This is the left side support of a hose reel that hangs between two leaning struts, five a year, exposed to splashes. In the side view, with u square to the struts from their centre line and v up along them from the lower pivot, the reel axis is at (167, 203); two flat bars, 30 mm wide with front faces at u = 21, cross the struts at v = 148 and 314 and are screwed to them with M6 screws 200 mm from the robot's middle, and three 12 mm tie rods, tapped M6 in their ends, end against the support's inner face, 180 mm from the middle, at (42, 312), (35, 146) and (296, 131). Outside it sits a 160 mm bearing housing with four M6 screws on a 132 mm circle, one of them 5° below the u direction, open toward the support round a bearing 78 mm across; a 65 mm shaft passes through, and hose pull loads the bearing with up to 165 N.

The loads are small, so one piece of 3 mm 5052 sheet, cut and folded once, replaces a plate with a separate bracket.

The outline is a taut line round what the plate must hold: an 82 mm radius behind the housing, 12 mm round the far tie rod, and a straight foot along the struts. The foot folds outward by 35 mm, which carries it from 180 mm out across the whole strut. Its two 6.6 mm holes lie 20 mm out, over the strut's middle, so one screw clamps plate, bar and strut.

The shaft's window is 75 mm. It clears the 65 mm shaft by 5 mm all round, yet it is smaller than the 78 mm bearing, so the plate itself shuts the bearing into its housing. The three tie rods keep the thin sheet from bending sideways.

The model, in CadQuery:

```python
"""Reel plate left. x is u, and y is v until the last line mirrors it to -v; z = 0 is the inner face, 180 mm from the robot's middle, and outward is +z."""

import math
import cadquery as cq

CLEAR = {3: 3.4, 4: 4.5, 5: 5.5, 6: 6.6, 8: 9, 10: 11}
RAIL_Y = 200
PROFILE = 30
STRUT_RUN = 208
STRUT_RISE = 390
REEL_HUB, REEL_FOOT, REEL_BARS, TIE_RODS = (167, 203), (133, 329), (148, 314), [(42, 312), (35, 146), (296, 131)]
REEL_HALF = 180
REEL_PLATE_T = 3
REEL_BAR_T = 6
REEL_HOUSING = (160, 14)
REEL_BOLT_PCD = 132
REEL_BOLT_TURN = 23
REEL_WINDOW = 75


def polar(radius, angle, centre=(0, 0)):
    return centre[0] + radius * math.cos(math.radians(angle)), centre[1] + radius * math.sin(math.radians(angle))


def tangents(wheels):
    """For circles (x, y, radius) in anticlockwise order: the angle at which a taut band meets each, and its wrap."""
    leaves = [math.degrees(math.atan2(b[1] - a[1], b[0] - a[0]) - math.acos((a[2] - b[2]) / math.dist(a[:2], b[:2]))) for a, b in zip(wheels, wheels[1:] + wheels[:1])]
    return [(leaves[k - 1], (leaves[k] - leaves[k - 1]) % 360) for k in range(len(wheels))]


def taut_band(wheels):
    """The outline of a taut band round these circles."""
    arcs = [[polar(w[2], meets + wrap * f, w) for f in (0, 0.5, 1)] for w, (meets, wrap) in zip(wheels, tangents(wheels))]
    band = cq.Workplane("XY").moveTo(*arcs[0][0])
    for a, b in zip(arcs, arcs[1:]):
        band = band.threePointArc(a[1], a[2]).lineTo(*b[0])
    return band.threePointArc(arcs[-1][1], arcs[-1][2]).close()


HALF = PROFILE / 2
STRUT_LEAN = math.degrees(math.atan2(STRUT_RUN, STRUT_RISE))


def make_reel_plate_right():
    foot, t = HALF + REEL_BAR_T, REEL_PLATE_T
    top = RAIL_Y + HALF - REEL_HALF
    plate = taut_band([(foot + 12, REEL_FOOT[0] + 4, 4), (*TIE_RODS[2], 12), (*REEL_HUB, REEL_HOUSING[0] / 2 + 2), (foot + 12, REEL_FOOT[1] - 4, 4)]).extrude(t)
    flange = (
        cq.Workplane("XZ", origin=(0, REEL_FOOT[1], 0))
        .moveTo(foot, top)
        .lineTo(foot, 2 * t)
        .tangentArcPoint((foot + 2 * t, 0), relative=False)
        .lineTo(foot + 12, 0)
        .lineTo(foot + 12, t)
        .lineTo(foot + 2 * t, t)
        .tangentArcPoint((foot + t, 2 * t), relative=False)
        .lineTo(foot + t, top)
        .close()
        .extrude(REEL_FOOT[1] - REEL_FOOT[0])
    )
    bolts = [polar(REEL_BOLT_PCD / 2, REEL_BOLT_TURN - STRUT_LEAN + 90 * k, REEL_HUB) for k in range(4)]
    window = cq.Workplane("XY").center(*REEL_HUB).circle(REEL_WINDOW / 2).extrude(t)
    holes = cq.Workplane("XY").pushPoints(TIE_RODS + bolts).circle(CLEAR[6] / 2).extrude(t)
    bar_holes = (
        cq.Workplane("YZ", origin=(foot, 0, RAIL_Y - REEL_HALF))
        .pushPoints([(v, 0) for v in REEL_BARS])
        .circle(CLEAR[6] / 2)
        .extrude(t)
    )
    return plate.union(flange).cut(window).cut(holes).cut(bar_holes)


result = make_reel_plate_right().mirror("XY")
```
